Please design the long rear handgrip of a 3.6 m fishing rod, which the angler holds and levers on in a two-handed cast, often with wet hands. It goes round a tube that is 23.65 mm across at the grip's rear end and 23.48 mm at its front. Measured from the tube's rear edge, the grip starts at 14 mm, where it meets a plastic sleeve 26.5 mm across, and ends at 433 mm against the reel seat, whose thread is 28 mm across. The seat's nut, 30 mm across at its rear face, can be run back by hand until it touches the grip. 50,000 a year are needed, for a cheap rod that should stay light.

A long, light part that must feel warm and not slip points to foam. I use EVA, listed simply as foam: tube stock cut to 419 mm and shaped on a spindle, so every form is round.

The bore is 22.5 mm, about 1 mm under the rod's tube. The foam is stretched on over glue and stays tight along its whole length, with no need for a close tolerance on either part.

Outside it is 31.5 mm across, which leaves 4.5 mm of foam. These are sizes before it is stretched on; on the tube the outside grows by about 1 mm. The rear end slopes down over 8 mm to 27.5 mm, which becomes about 28.5 mm, so a step of about 1 mm is left to the 26.5 mm sleeve. The front edge has a 1.5 mm bevel, which leaves an end face 28.5 mm across, or about 29.5 mm on the tube. The nut catches only the outer edge of that face, so this soft stop needs a test.

CAD program (CadQuery, mm):

```python
"""Rear grip, built along z from its rear end, 14 mm ahead of the tube's rear edge, toward the reel seat.
GRIP_Z and SEAT_Z count from the rod's butt end, 15 mm behind the tube's rear edge."""

import cadquery as cq

GRIP_D = 31.5
GRIP_EDGE = 1.5
GRIP_NOSE_D = 27.5
GRIP_NOSE_L = 8
GRIP_BORE = 22.5  # stretched over the butt section
GRIP_Z = 29
SEAT_Z = 448


def grip_outline(length, rear_d, rear_l, front_l):
    return [(rear_d / 2, 0), (GRIP_D / 2, rear_l), (GRIP_D / 2, length - front_l), (GRIP_D / 2 - GRIP_EDGE, length)]


REAR_GRIP = grip_outline(SEAT_Z - GRIP_Z, GRIP_NOSE_D, GRIP_NOSE_L, GRIP_EDGE)
outline = REAR_GRIP

result = (
    cq.Workplane("XZ")
    .polyline([(GRIP_BORE / 2, 0), *outline, (GRIP_BORE / 2, outline[-1][1])])
    .close()
    .revolve(360, (0, 0, 0), (0, 1, 0))
)
```
